A robot-joint reducer carries its driven link on one row of crossed rollers. This ring is the fixed outer race. z counts from the reducer's mounting face toward the output.

- Rollers: 36, 6 x 5.8, alternately crossed at 45°, pitch circle 84 at z = 44. They enter through the ring's side.
- The entry is closed by a 9 mm round plug, held by a 3 x 16 taper pin (1:50) parallel to the axis at radius 50.5, thick end toward the housing.
- Housing: face at z = 35, outside 112, spigot 91.98 up to z = 37.5.
- Sixteen M4 screws on 104, heads 7 across and 4 high on 1.2 washers, all below z = 57.
- Lip seal: 92 outside, z = 50 to 56.
- The ring passes through a 113 bore.
- Tilting moment 250 N m.
- 3,000 a year.

Line contact under a tilting moment calls for a hard track, so the ring is 100Cr6: forged, turned, drilled, hardened through to 60 HRC and ground. It is one piece, so one groove sets the preload, not a joint.

The groove is a 90° vee with a relief 1 wide at its root, where the wheel runs out. The lands stand 0.7 off the pitch circle.

A crossed roller stands 7.9 high and passes the 9 mm filling hole. The hole lies midway between two screws, leaving 3.4 of steel on each side. The plug is pinned before the raceway is ground, so the two finish flush.

The screws seat at z = 51.5, which puts their heads' tops at 56.7. Inside them a 96 collar, with a 2 mm wall, holds the seal and clears the heads by about 0.5.

The part in FreeCAD (millimetres):

```python
"""Outer ring. One-piece outer ring of the crossed roller bearing, with the seal's collar."""

import math

import FreeCAD as App
import Part
from FreeCAD import Vector

EDGE = 0.5
LEAD_IN = 0.3
ROOT_R = 0.5  # inside corners of hardened rings
BODY_D, SEAM_Z = 112, 35
SPIGOT_D = 92
RING_SCREW_PCD = 104
RING_SCREW_COUNT = 16
SEAT_Z, COLLAR_D, COLLAR_Z = 51.5, 96, 56
RING_HOLE_D = 4.5
RECESS_Z = 37.8
RACE_D, RACE_Z, RACE_GAP = 84, 44, 0.7  # each ring stands RACE_GAP off the pitch circle
ROLLER_D = 6
VEE = ROLLER_D / math.sqrt(2)  # from a roller's centre to the apex of each groove
RELIEF_W, RELIEF_H = 1, 0.3  # run-out for the wheel at the apex
PLUG_D = 9
PLUG_PIN_D = 3
PLUG_PIN_X = 50.5
PIN_TAPER = 1 / 50
SEAL_D = 92
SEAL_W = 6
SEAL_Z = COLLAR_Z - SEAL_W


def half_section(corners):
    """Half the section of a turned piece, from corners (diameter, z). A third size breaks the square corner: a chamfer, or a radius if negative."""
    points = [Vector(d / 2, 0, z) for d, z, *_ in corners]
    breaks = []
    for i, corner in enumerate(corners):
        size = corner[2] if len(corner) == 3 else 0
        back = (points[i - 1] - points[i]).normalize() * abs(size)
        ahead = (points[(i + 1) % len(points)] - points[i]).normalize() * abs(size)
        middle = points[i] + (back + ahead) * (1 - math.sqrt(0.5))
        breaks.append((size, points[i] + back, middle, points[i] + ahead))
    edges = []
    for i, (size, start, middle, end) in enumerate(breaks):
        edges.append(Part.LineSegment(breaks[i - 1][3], start).toShape())
        if size > 0:
            edges.append(Part.LineSegment(start, end).toShape())
        elif size < 0:
            edges.append(Part.Arc(start, middle, end).toShape())
    return Part.Face(Part.Wire(edges))


def pin_hole_d(z):
    """The taper that runs through outer ring and filling plug."""
    return PLUG_PIN_D + PIN_TAPER * (SEAT_Z - z)


def pin_hole(mouth):
    """The taper hole on +X, from its lead-in at z = mouth up to the screws' seat."""
    top = mouth + LEAD_IN
    d = pin_hole_d(top)
    lead_in = Part.makeCone(d / 2 + LEAD_IN, d / 2, LEAD_IN, Vector(PLUG_PIN_X, 0, mouth))
    taper = Part.makeCone(d / 2, pin_hole_d(SEAT_Z) / 2, SEAT_Z - top, Vector(PLUG_PIN_X, 0, top))
    return lead_in.fuse(taper)


def vee_groove(side, stock=0):
    """Corners of a raceway, from the motor side on: side is 1 in the outer ring, -1 in the inner; stock lies on its flanks."""
    apex = VEE - stock * math.sqrt(2)
    land, neck, root = (RACE_D + 2 * side * depth for depth in (RACE_GAP, apex - RELIEF_W / 2, VEE + RELIEF_H))
    half = [(land, apex - RACE_GAP), (neck, RELIEF_W / 2), (root, RELIEF_W / 2)]
    return [(d, RACE_Z - w) for d, w in half] + [(d, RACE_Z + w) for d, w in reversed(half)]


land = RACE_D + 2 * RACE_GAP
ring = half_section([
    (SPIGOT_D, SEAM_Z, LEAD_IN), (BODY_D, SEAM_Z, LEAD_IN), (BODY_D, SEAT_Z, LEAD_IN), (COLLAR_D, SEAT_Z, -ROOT_R),
    (COLLAR_D, COLLAR_Z, LEAD_IN), (SEAL_D, COLLAR_Z, LEAD_IN), (SEAL_D, SEAL_Z, -ROOT_R), (land, SEAL_Z),
    *reversed(vee_groove(1)), (land, RECESS_Z), (SPIGOT_D, RECESS_Z, -ROOT_R),
]).revolve(Vector(0, 0, 0), Vector(0, 0, 1), 360)

holes = []
for i in range(RING_SCREW_COUNT):
    angle = math.radians((i + 0.5) * 360 / RING_SCREW_COUNT)
    x, y = RING_SCREW_PCD / 2 * math.cos(angle), RING_SCREW_PCD / 2 * math.sin(angle)
    holes.append(Part.makeCylinder(RING_HOLE_D / 2, SEAT_Z - SEAM_Z + 2, Vector(x, y, SEAM_Z - 1)))
ring = ring.cut(holes)
ring = ring.cut(pin_hole(SEAM_Z))

# Filling hole for the rollers, on +X
filling_hole = Part.makeCylinder(PLUG_D / 2, BODY_D / 2, Vector(0, 0, RACE_Z), Vector(1, 0, 0))
countersink = Part.makeCone(PLUG_D / 2, PLUG_D / 2 + 2 * EDGE, 2 * EDGE, Vector(BODY_D / 2 - EDGE, 0, RACE_Z), Vector(1, 0, 0))
ring = ring.cut(filling_hole.fuse(countersink))

result = ring
Part.show(result)
```
